Four identical bushes hold the gear axes of a hobby servo, so we need 400,000 a year. Each is pressed into a 3.47 mm seat in a moulded plastic boss, the smallest of which is 5.2 mm across and needs 0.8 mm of wall. There is room for 2.2 mm of length.

Two of them hold the ends of a fixed 2.00 mm ground pin, whose full diameter reaches from the mouth to 1.7 mm deep. It loads a bush with up to 240 N. The other two carry a 1.98 mm steel journal at up to 635 rpm, with up to 100 N at stall. Gears rest lightly on the exposed end face, in grease. At one place, the teeth of a neighbouring wheel pass 1.56 mm from the bush's axis, and end play can lift them level with that face.

Brass runs well against hardened steel and comes quickly off an automatic lathe, which suits 400,000 a year.

One bore of 2.00 mm serves both uses: snug on the fixed pin, and with 0.02 mm of play on the journal. The outside is 3.5 mm, which leaves 0.85 mm of plastic in the smallest boss. The length is 2 mm. Behind a 0.2 mm chamfer at the mouth, the pin bears over 1.5 mm, so 240 N makes 240 / (2 x 1.5) = 80 MPa. The plastic sees less, because the outside is larger.

The neighbouring wheel reaches 0.19 mm under the rim, where a square edge would touch its teeth. A 0.35 mm chamfer round the exposed face leaves 0.16 mm above them with all end play used up. The narrow ring that remains is enough for spur gears, which push very little along their axis. The other end has a 0.1 mm chamfer to start the press.

A smooth outside is only 0.03 mm larger than its seat, and can work loose as the plastic creeps. So the bush has a straight knurl from 0.3 to 1.5 mm above the inner end, 3.55 mm over the crests. They bite 0.04 mm into the plastic and leave 0.82 mm of it in the smallest boss. The knurl has a pitch of 0.5 mm and is rolled before the bore is drilled, so that the bore stays true.

The model, in CadQuery:

```python
"""Pin bush."""

import math

import cadquery as cq

CHAMFER, BREAK = 0.2, 0.1  # at the mouth of small seats, and on turned edges
BUSH_BORE = 2
BUSH_D = 3.5
BUSH_L = 2
BUSH_CHAMFER = 0.35  # round the exposed face; at one of the four places, a neighbouring wheel's teeth pass under the rim
BUSH_KNURL = (0.3, 1.5)  # from and to; it grips in the moulded seat
KNURL_D, KNURL_TEETH, KNURL_GROOVE = 3.55, 22, 0.16  # over the crests; pitch 0.5; width of each flank of the 90 degree grooves

bush = (
    cq.Workplane("XY")
    .circle(BUSH_D / 2)
    .extrude(BUSH_L)
    .faces("<Z")
    .chamfer(BREAK)
    .faces(">Z")
    .chamfer(BUSH_CHAMFER)
)

# Straight knurl: raised crests with V-grooves between them
knurl = cq.Workplane("XY", origin=(0, 0, BUSH_KNURL[0]))
crests = knurl.circle(KNURL_D / 2).extrude(BUSH_KNURL[1] - BUSH_KNURL[0])
grooves = (
    knurl.polarArray(KNURL_D / 2, 0, 360, KNURL_TEETH)
    .polygon(4, KNURL_GROOVE * math.sqrt(2))
    .extrude(BUSH_KNURL[1] - BUSH_KNURL[0])
)
bush = bush.union(crests).cut(grooves)

# A straight seat with a chamfered mouth
bush = (
    bush.faces(">Z")
    .workplane(origin=(0, 0, BUSH_L))
    .hole(BUSH_BORE)
    .faces(">Z")
    .edges(cq.selectors.RadiusNthSelector(0))
    .chamfer(CHAMFER)
)

result = bush
```
